We need the middle section of a micro servo's body, 100,000 a year. Datum: centre of its upper face, X along the body, depths downward.

- A cover above and a cap at depth 14.2 mm both have a 23.5 × 12.2 mm outline. Four 1.2 mm screws at X ±10.35, Y ±4.7 clamp all three.
- A gear deck, 21.72 × 10.42 mm with 1.21 mm corners, must be located and carried with its underside at 2.9 mm. The cover's corner legs follow it in.
- Under the deck hang a cup (X -10 to -1.4, Y ±4.9, to depth 7) and a motor at X 5.7, 10 mm across Y and 8 mm across X, which runs out through the lower end.
- Four cap lips enter 0.8 mm from below, at X ±9.9 to ±10.65, Y ±2.5 to ±3.8.
- A flat lead of three 1.2 mm cores is squeezed against the lower face at the -X end.

The motor sheds about 1 W, which must get out. The body is orange, and the colour must survive handling.

Heat and lasting colour point to anodised aluminium. Casting alloys dye poorly, so I saw the case from a hollow 6063 extrusion. Apart from what is milled, the inner features then have to run the full length, and the section is symmetrical, so a blank can't be loaded wrongly.

The bay is 21.5 × 10.4 mm, with walls of 1.0 and 0.9 mm. It leaves 0.2 mm each side of the motor, thin enough for glue to carry the heat across. Grooves of 1.4 mm diameter in the corners pass the screws.

A pad 4.8 mm wide and 0.65 mm thick runs down the middle of each wall. Milling a 21.8 × 10.5 mm seat 2.9 mm deep cuts the pads back to four ledges that carry the deck, with 0.04 mm of play a side. The end pads also pass between the cap's lips with 0.1 mm to spare.

At the lower end the outer edge has a 0.2 mm chamfer and the end pads a 0.3 mm one, so the lead crosses no sharp corner.

The part in FreeCAD (millimetres):

```python
"""Middle case."""

import FreeCAD as App
import Part
from FreeCAD import Vector

LENGTH = 23.5
WIDTH = 12.2
CASE_H = 14.2
LEAD_IN = 0.3
CASE_CHAMFER = 0.3
END_CHAMFER = 0.2  # round the end that the lead crosses
BAY_L = 21.5
BAY_W = 10.4
PAD_W = 4.8  # a pad in the middle of each wall; the gear deck stands on their ends
PAD_T = 0.65
PAD_R = 0.3
CHANNEL_D = 1.4  # the screws pass in the bay's corners
SEAT_L = 21.8  # milled seat of the gear deck and the cover's legs
SEAT_W = 10.5
SEAT_R = 1.25
MOUTH_CHAMFER = 0.2
DECK_TOP = -2.1
DECK_WALL = 0.8
DECK_UNDER = DECK_TOP - DECK_WALL
SCREW_X = 10.35
SCREW_Y = 4.7
SCREW_PLACES = [(sx * SCREW_X, sy * SCREW_Y) for sx in (-1, 1) for sy in (-1, 1)]


def rounded_rectangle(length, width, radius, x=0, y=0):
    """Wire of a rectangle with round corners, centred on x, y."""
    dx = length / 2 - radius
    dy = width / 2 - radius
    corners = [(dx, dy, 0), (-dx, dy, 90), (-dx, -dy, 180), (dx, -dy, 270)]
    arcs = [
        Part.makeCircle(radius, Vector(x + cx, y + cy, 0), Vector(0, 0, 1), start, start + 90)
        for cx, cy, start in corners
    ]
    edges = []
    for i, arc in enumerate(arcs):
        edges.append(Part.makeLine(arcs[i - 1].Vertexes[-1].Point, arc.Vertexes[0].Point))
        edges.append(arc)
    return Part.Wire(edges)


def seat_outline(grown=0):
    """The milled seat in the middle case, grown or shrunk all round."""
    return rounded_rectangle(SEAT_L + 2 * grown, SEAT_W + 2 * grown, SEAT_R + grown)


def case_section():
    """Section of the hollow extrusion that the middle case is cut from; it is alike either way round."""
    x, y = BAY_L / 2, BAY_W / 2
    bay = Part.Face(Part.makePolygon([
        Vector(-x, -y, 0), Vector(x, -y, 0), Vector(x, y, 0), Vector(-x, y, 0), Vector(-x, -y, 0),
    ]))
    pads = [Part.Face(rounded_rectangle(2 * PAD_T, PAD_W, PAD_R, x=px)) for px in (-x, x)]
    pads += [Part.Face(rounded_rectangle(PAD_W, 2 * PAD_T, PAD_R, y=py)) for py in (-y, y)]
    bay = bay.cut(pads)

    channels = []
    for sx, sy in SCREW_PLACES:
        centre = Vector(sx, sy, 0)
        circle = Part.makeCircle(CHANNEL_D / 2, centre)
        if sx > 0:
            # start the circle inside the bay, so that the channel's wall stays whole
            circle.rotate(centre, Vector(0, 0, 1), 180)
        channels.append(Part.Face(Part.Wire([circle])))

    x, y, c = LENGTH / 2, WIDTH / 2, CASE_CHAMFER
    section = Part.Face(Part.makePolygon([
        Vector(-x + c, -y, 0), Vector(x - c, -y, 0),
        Vector(x, -y + c, 0), Vector(x, y - c, 0),
        Vector(x - c, y, 0), Vector(-x + c, y, 0),
        Vector(-x, y - c, 0), Vector(-x, -y + c, 0),
        Vector(-x + c, -y, 0),
    ]))
    return section.cut([bay] + channels).Faces[0]


case = case_section().extrude(Vector(0, 0, -CASE_H))

# Cap end: the lead crosses a flat land with both edges broken
cap_end = min(case.Faces, key=lambda f: f.CenterOfMass.z)
case = case.makeChamfer(END_CHAMFER, cap_end.OuterWire.Edges)
half = BAY_L / 2 - (PAD_T - LEAD_IN)
lead_in = Part.Face(Part.makePolygon([
    Vector(-half, -PAD_W / 2, -CASE_H),
    Vector(half, -PAD_W / 2, -CASE_H),
    Vector(half - LEAD_IN, -PAD_W / 2, -CASE_H + LEAD_IN),
    Vector(-half + LEAD_IN, -PAD_W / 2, -CASE_H + LEAD_IN),
    Vector(-half, -PAD_W / 2, -CASE_H),
])).extrude(Vector(0, PAD_W, 0))
case = case.cut(lead_in)

# Seat for the gear deck and the cover's legs, with its lead-in
seat = Part.Face(seat_outline()).extrude(Vector(0, 0, DECK_UNDER))
case = case.cut(seat)
mouth_bottom = seat_outline().translated(Vector(0, 0, -MOUTH_CHAMFER))
mouth = Part.makeLoft([mouth_bottom, seat_outline(MOUTH_CHAMFER)], True, True)
case = case.cut(mouth)

result = case
Part.show(result)
```
